Job: carry a 10 mm pivot pin on a 2 mm side plate, and carry a round dial on the same centre. Annual need 4,000.

Datum is the plate's outer face. The plate has a 20 mm hole and, round it on a 34 mm circle, three M4 clinch nuts, one of them straight above the centre. The pin comes through from inside and runs in a flanged plain bush, 12 mm outside and 10 mm long, whose 18 x 1 mm flange is smaller than the plate's hole and so bears on this part, level with the plate's inner face. On the outside the pin is kept by a 16 x 1 mm thrust washer and a DIN 471 circlip, its groove starting 10.3 mm out; allow 0.3 mm of end play.

The dial's back is a 2 mm floor with a 20 mm centre hole and three 4.5 mm holes in line with the nuts, and its case is 60 mm across. Washer and circlip must sit clear of the dial's works.

Radial load is up to 420 N, turning slowly through 80 degrees. Clean and indoors, no relubrication.

A 2 mm plate is too thin to hold a 10 mm bush, so the hub gives it a long seat: a 44 mm disc, 10 mm thick, bored 12 H7. Over the 10 x 10 mm bush, 420 N is 4.2 MPa.

A 19.94 mm pilot stands 2 mm proud on each face. One enters the plate's hole, the other the dial's, so both centre on the pivot. The inner pilot and the bush's seat are turned in one chucking, which keeps them concentric.

On the outside a recess, 17 mm wide and 3 mm deep, takes the thrust washer and circlip. Its floor is 9 mm from the plate; the 1 mm washer and 0.3 mm play bring it to the groove at 10.3.

Three 4.5 mm holes on a 34 mm circle let one set of M4 screws clamp dial, hub and plate together. Aluminium turns quickly, and the load asks for nothing harder.

The part in build123d (millimetres):

```python
"""Pivot hub."""

import math
from build123d import *

SIDE_T = 2
HUB_D, HUB_T, HUB_SPIGOT, HUB_PCD, HUB_SCREWS, LEAD_IN = 44, 10, 20, 34, 3, 0.5
BUSH_OD = 12
HUB_RECESS = 17
HUB_RECESS_DEPTH = 3
ON = (Align.CENTER, Align.CENTER, Align.MIN)


def polar(r, angle, about=(0, 0)):
    return about[0] + r * math.cos(math.radians(angle)), about[1] + r * math.sin(math.radians(angle))


HUB_HOLES = [polar(HUB_PCD / 2, 90 + 360 * k / HUB_SCREWS) for k in range(HUB_SCREWS)]
HUB_FIT = HUB_SPIGOT - 0.06

with BuildPart() as hub:
    Cylinder(HUB_D / 2, HUB_T, align=ON)
    with Locations((0, 0, HUB_T / 2)):
        Cylinder(HUB_FIT / 2, HUB_T + 2 * SIDE_T)  # pilots for the side plate and the dial
    Hole(BUSH_OD / 2)  # H7, for the bush
    ends = hub.edges().group_by(Axis.Z)
    chamfer(ends[0] + ends[-1], LEAD_IN)
    with Locations((0, 0, HUB_T + SIDE_T)):
        Hole(HUB_RECESS / 2, HUB_RECESS_DEPTH)  # for the thrust washer and the circlip
    with Locations(*HUB_HOLES):
        Hole(4.5 / 2)

result = hub.part
```
